- Job: the face of a humanoid robot. Four cameras and a display look out through it.
- Datum: the nod axis at the head's middle, x forward, z up.
- Head carrier: a wall 4 mm thick with its front face at x = 90. It has Ø3.4 holes on the middle line at z = 4 and 122, which a screwdriver reaches from behind.
- On that wall: cameras up to x = 104 at y = ±13, z = 20 and 104; a display 56 wide, 62 high and 5 thick, centred at z = 62.
- Rear shell: meets the face at x = 13.
- Soft neck piece: its rim lies in a plane through x = 103, z = −37 that falls 33 degrees toward the front.
- No fastener may show from the front.
- Knocks from hands and door frames, indoors. 12,000 a year.

The face has to be see-through for cameras and display, hide what is behind it and survive knocks. Tinted polycarbonate does that, and injection moulding gives the clear, smooth surface at 12,000 a year.

Away from the two bosses the wall is an even 2.2 mm or so, so it cools evenly and doesn't distort the picture locally. The front bulges to about x = 120, which leaves about 3 mm in front of the lower lenses and more in front of the upper ones.

Two bosses reach back from the inside to the carrier's wall at x = 90. They are Ø6.5 at the tip, widen toward the skin for draft and have Ø2.4 holes for 2.9 mm tapping screws. The screws come from behind through the carrier, so the outside stays unbroken. Both bosses lie on the middle line, one above the upper cameras and one below the lower ones. The screws need holes only to x = 101, but from there to the skin each boss would be solid and about 7 mm thick, three times the wall, and would leave a sink mark on the face. So the holes run on to x = 108 in the lower boss and x = 114 in the upper one, and a groove surrounds each root. Holes and grooves end parallel to the skin and leave about 1.5 mm of it. Each boss is then a tube with a wall of (7.3 − 2.4) / 2 = 2.5 mm at most, close to the face's 2.2 mm, and cools with it. In the mould a sleeve pushes each boss off its long core pin.

The lower edge is cut along the neck's slanted plane. The rear edge lies flat at x = 13, where the shell is widest, so the moulding draws straight forward.

The part in CadQuery (millimetres):

```python
"""Visor."""

import math
import cadquery as cq

NECK_X = 7
NOD_Z = 579
DRAFT = 1.5
SHELL = 2.2
ROOT_SKIN = 1.6  # left along x at the roots of the visor's bosses, about 1.5 square to the skin
# height, half width, back, front, n, mid
HEAD_ROWS = [(-42, 46, -56, 95, 2.3, 13), (-16, 56, -60, 105, 2.3, 13), (25, 64, -66, 114, 2.2, 13), (75, 67, -70, 120, 2.2, 13), (107, 66, -70, 119, 2.2, 13),
             (129, 63, -68, 113, 2.2, 13), (150, 53, -59, 99, 2.2, 13), (164, 39, -38, 81, 2.1, 13), (173, 23, -14, 58, 2.0, 13), (177, 7, 5, 30, 2.0, 13)]
JAWLINE = (110, 542)
JAW_SLANT = 33
HEAD_WALL = 90
HEAD_SCREWS = [(0, 4), (0, 122)]


def tan(angle):
    return math.tan(math.radians(angle))


def post(y, z, d, x0, x1, draft=DRAFT):
    """A round boss along X that is d across at x1 and widens toward x0."""
    length = abs(x1 - x0)
    cone = cq.Solid.makeCone(d / 2 + length * tan(draft), d / 2, length, cq.Vector(x0, -y, z), cq.Vector(x1 - x0, 0, 0))
    return cq.Workplane(obj=cone)


def section(z, half, front, n, mid, slope):
    """The front half of the outline at height z, from mid forward. n: 2 an ellipse, 3 full, 6 nearly square. It leans in from mid by slope, the draft."""
    high = front - mid
    lean = min(slope * high, 0.6 * half)
    turns = [k * math.pi / 400 for k in range(401)]
    rise = [abs(math.sin(t)) ** (2 / n) if 0 < k < 400 else 0 for k, t in enumerate(turns)]
    fine = [cq.Vector(mid + high * r, -(half - lean * r) * math.copysign(abs(math.cos(t)) ** (2 / n), math.cos(t)), z) for t, r in zip(turns, rise)]
    run = [0]
    for a, b in zip(fine, fine[1:]):
        run.append(run[-1] + (b - a).Length)
    points = [fine[0]]
    for k in range(1, 12):
        s = run[-1] * k / 12
        i = sum(r <= s for r in run) - 1
        points.append(fine[i] + (fine[i + 1] - fine[i]) * ((s - run[i]) / (run[i + 1] - run[i])))
    points.append(fine[-1])
    ways = [cq.Vector(way * high, lean, 0).normalized() * (run[-1] / 12) for way in (1, -1)]
    curve = cq.Edge.makeSpline(points, tangents=ways, parameters=list(range(13)), scale=False)
    return cq.Wire.assembleEdges([curve, cq.Edge.makeLine(fine[-1], fine[0])])


def even(rows):
    """Rows at even steps, on curves that pass through the given ones and never overshoot them: a loft through uneven sections bulges."""
    steps = [math.hypot(b[0] - a[0], max(abs(v - u) for u, v in zip(a[1:4], b[1:4]))) for a, b in zip(rows, rows[1:])]
    rates = [[(v - u) / h for u, v in zip(a, b)] for a, b, h in zip(rows, rows[1:], steps)]
    slopes = [rates[0], *([2 * p * q / (p + q) if p * q > 0 else 0 for p, q in zip(a, b)] for a, b in zip(rates, rates[1:])), rates[-1]]
    out, count = [], min(max(round(sum(steps) / 15), 20), 40)
    for i in range(count):
        s, k = i * sum(steps) / (count - 1), 0
        while k < len(steps) - 1 and s > steps[k]:
            s, k = s - steps[k], k + 1
        t, h = s / steps[k], steps[k]
        out.append(tuple((1 + 2 * t) * (1 - t) ** 2 * a + t * (1 - t) ** 2 * h * p + t * t * (3 - 2 * t) * b + t * t * (t - 1) * h * q
                         for a, b, p, q in zip(rows[k], rows[k + 1], slopes[k], slopes[k + 1])))
    return out


def inset(rows, wall, past=1):
    """Even rows that lie a wall's thickness inside the given ones and run past both ends."""
    out = []
    for k, (z, half, back, front, n, mid) in enumerate(rows):
        a, b = rows[max(k - 1, 0)], rows[min(k + 1, len(rows) - 1)]
        d_half, d_back, d_front = (wall * math.hypot(1, (b[i] - a[i]) / (b[0] - a[0])) for i in (1, 2, 3))
        out.append((z, half - d_half, back + d_back, front - d_front, n, mid))
    out[0] = (out[0][0] - past, *out[0][1:])
    out[-1] = (out[-1][0] + past, *out[-1][1:])
    return even(out)


# the full front of the head
rows = even(HEAD_ROWS)
sections = []
for k, (z, half, back, front, n, mid) in enumerate(rows):
    a, b = rows[max(k - 1, 0)], rows[min(k + 1, len(rows) - 1)]
    steep = min(math.hypot(1, (b[1] - a[1]) / (b[0] - a[0])), 4)
    sections.append(section(z, half, front, n, mid, tan(DRAFT) * steep))
skin = cq.Workplane(obj=cq.Solid.makeLoft(sections))
reach = skin.translate((-ROOT_SKIN, 0, 0))  # the visor's screw holes and root grooves end here

# the room inside, which reaches 1 behind the skin's back
inner = [*inset(HEAD_ROWS[:-2], SHELL)[:-1:2], *[(z - SHELL, *rest) for z, *rest in HEAD_ROWS[-2:]]]
hollow = cq.Workplane(obj=cq.Solid.makeLoft(
    [section(z, half, front, n, mid - 1, tan(DRAFT)) for z, half, back, front, n, mid in even(inner)]
))
for y, z in HEAD_SCREWS:
    # a groove round the boss's root, against sink marks
    hollow = hollow.union(post(y, z, 10, 100, 120).intersect(reach))
    hollow = hollow.cut(post(y, z, 6.5, 140, HEAD_WALL, 1))
    hole = cq.Workplane("YZ", origin=(HEAD_WALL - 1, -y, z)).circle(1.2).extrude(30)
    hollow = hollow.union(hole.intersect(reach))

# all that lies under the jaw, whose plane faces up and forward
slant = math.radians(JAW_SLANT)
jaw = cq.Plane(
    origin=(JAWLINE[0] - NECK_X, 0, JAWLINE[1] - NOD_Z),
    xDir=(0, 1, 0),
    normal=(-math.sin(slant), 0, -math.cos(slant)),
)
under = cq.Workplane(jaw).rect(1200, 1200).extrude(600)

result = skin.cut(hollow).cut(under)
```
